Background: a robot's rear scanner looks out through a slot in the cover. It must stand higher than the deck that carries it.

Requirements, measured from the deck's top and the scanner's axis:
- Hold the scanner's base level at a height of 20 mm.
- Scanner: 62 mm across, 130 g, with three M3 threads in its underside on a 44 mm circle, one of them pointing along the robot.
- Deck: M4 threads at 48 mm to the left and right of the axis.
- The cover slides over from behind, 34 mm above the deck.
- Jolts of 3 g must not visibly tilt the scanning plane.
- The scanner may be mounted before the assembly goes on the deck.
- 2,000 a year, indoors.

A hat of 2 mm steel sheet does the job in one piece: laser cut, four bends, zinc plated. Its top face is 20 mm above the deck and 58 mm wide along the robot, which takes all three scanner screws with material round them.

The legs are centred 35 mm from the axis, just outside the scanner's 31 mm radius, so the span is short. At 3 g the scanner presses with 3.8 N; over 70 mm the top sags by less than 0.01 mm, so the scanning plane stays put.

The feet turn outward to the deck's threads at 48 mm, where a driver reaches them from above beside the scanner. Their holes are 5.5 mm for M4 screws, which absorbs the spread from four bends. The scanner's screws come from below through 3.4 mm holes, so it is fitted on the bench first.

CAD program (build123d, mm):

```python
"""Scanner riser."""

import math
from build123d import *

CLEAR = {3: 3.4, 4: 4.5, 5: 5.5, 6: 6.6, 8: 9}  # ISO 273 medium
SIDES = (1, -1)
SCANNER_HOLES = [(22 * math.cos(math.radians(a)), 22 * math.sin(math.radians(a))) for a in (0, 120, 240)]
RISER_H, RISER_T, RISER_FOOT_Y = 20, 2, 48


def across(x):
    """A plane across the robot: its x is the robot's y, its y is up, its normal is +x."""
    return Plane.YZ.offset(x)


def rod(point, axis, d, length, draft=0):
    """A round bar from point along axis, which narrows by draft degrees."""
    start = Plane(point, z_dir=axis)
    if draft:
        return Solid.make_cone(d / 2, d / 2 - length * math.tan(math.radians(draft)), length, start)
    return Solid.make_cylinder(d / 2, length, start)


def cut(*tools):
    add(list(tools), mode=Mode.SUBTRACT)


def bent(plane, path, t, width):
    """Sheet of thickness t along a centre line on plane, half its width to each side; each inside radius is t."""
    points = [Vector(p) for p in path]
    ways = [(b - a).normalized() for a, b in zip(points, points[1:])]
    pairs = list(zip([ways[0], *ways], [*ways, ways[-1]]))
    mitres = [Vector(-(a + b).Y, (a + b).X) * (t / 2 / (1 + a.dot(b))) for a, b in pairs]
    left, right = [p + m for p, m in zip(points, mitres)], [p - m for p, m in zip(points, mitres)]
    with BuildPart() as part:
        with BuildSketch(plane.offset(-width / 2)) as section:
            Polygon(*right, *left[::-1], align=None)
            for (a, b), l, r in list(zip(pairs, left, right))[1:-1]:
                for corner, radius in zip((l, r) if a.cross(b).Z > 0 else (r, l), (t, 2 * t)):
                    fillet(section.vertices().sort_by_distance(corner)[0], radius)
        extrude(amount=width, dir=plane.z_dir)
    return part.part


half = [(RISER_FOOT_Y + 8, RISER_T / 2), (35, RISER_T / 2), (35, RISER_H - RISER_T / 2)]
with BuildPart() as riser:
    add(bent(across(0), [(-y, z) for y, z in half] + half[::-1], RISER_T, 58))
    cut(*[rod((x, y, RISER_H), (0, 0, -1), CLEAR[3], RISER_T) for x, y in SCANNER_HOLES])
    cut(*[rod((0, side * RISER_FOOT_Y, 0), (0, 0, 1), CLEAR[5], RISER_T) for side in SIDES])

result = riser.part
```
